- Floor of a wooden drawer, and the surface on which it slides; the drawer has no runners.
- It carries 5 kg, also when the drawer is carried about.
- Datum: the front edge, which butts on the lip of the drawer's front. The rebate there is 6 mm high.
- Two side walls, 9 thick and 342 long, stand on it, 210.5 over their outsides. Their grain runs front to back.
- The case opening is 212 wide. The case's back lies 348 behind the datum and comes up to 4 closer in dry weather.
- Pegs in the side walls lie 6.5 and 324 behind the datum; others must keep clear of them.
- Humidity 40 to 65 %: solid wood moves up to 1 % across its grain.
- 1,000 a year.

Solid wood fails either way here. With its grain front to back it swells 2 mm across, more than the 1.5 mm of play. With its grain crosswise it moves over 3 mm in length and tears at the side walls. Plywood stays put, so the bottom is sawn from 6 mm plywood, flush with the box at 210.5 x 342.

The thickness fills the front's rebate. Carried, 5 kg spread over the 192.5 mm between the walls gives 50 x 192.5 / 8 = 1,200 N mm, only 0.6 MPa.

The board is glued under the box, which leaves its whole underside to slide and spreads the wear. Four 2 mm pilots lead bamboo pegs up into the middle of the side walls. They stand 60 mm from either end, well clear of the walls' own pegs. The underside is waxed; the glued faces are not.

The part in FreeCAD (millimetres):

```python
"""Drawer bottom."""

import FreeCAD as App
import Part
from FreeCAD import Vector

CELL_W = 212
DEPTH = 372
RAIL_LIP = 12
BACK_GROOVE_W = 10
INNER_D = DEPTH - RAIL_LIP - BACK_GROOVE_W
SIDE_PLAY = 1.5
REAR_PLAY = 6  # a drawer stays clear of the back when the case shrinks
PROUD = 5
FRONT_T, REBATE, WALL_T, PLY_T = 20, 13, 9, 6  # rebated front, board walls and a plywood bottom
PEG_PILOT = 2
PEG_END = 60
DRAWER_W = CELL_W - SIDE_PLAY
BOX_Y = FRONT_T - REBATE - PROUD
WALL_L = INNER_D - REAR_PLAY - BOX_Y
WALL_X = (DRAWER_W - WALL_T) / 2
BOTTOM_PEG_Y = (PEG_END, WALL_L - PEG_END)

bottom = Part.makeBox(DRAWER_W, WALL_L, PLY_T, Vector(-DRAWER_W / 2, 0, 0))
pilots = [
    Part.makeCylinder(PEG_PILOT / 2, PLY_T + 2, Vector(x, y, -1))
    for x in (-WALL_X, WALL_X)
    for y in BOTTOM_PEG_Y
]

result = bottom.cut(pilots)
Part.show(result)
```
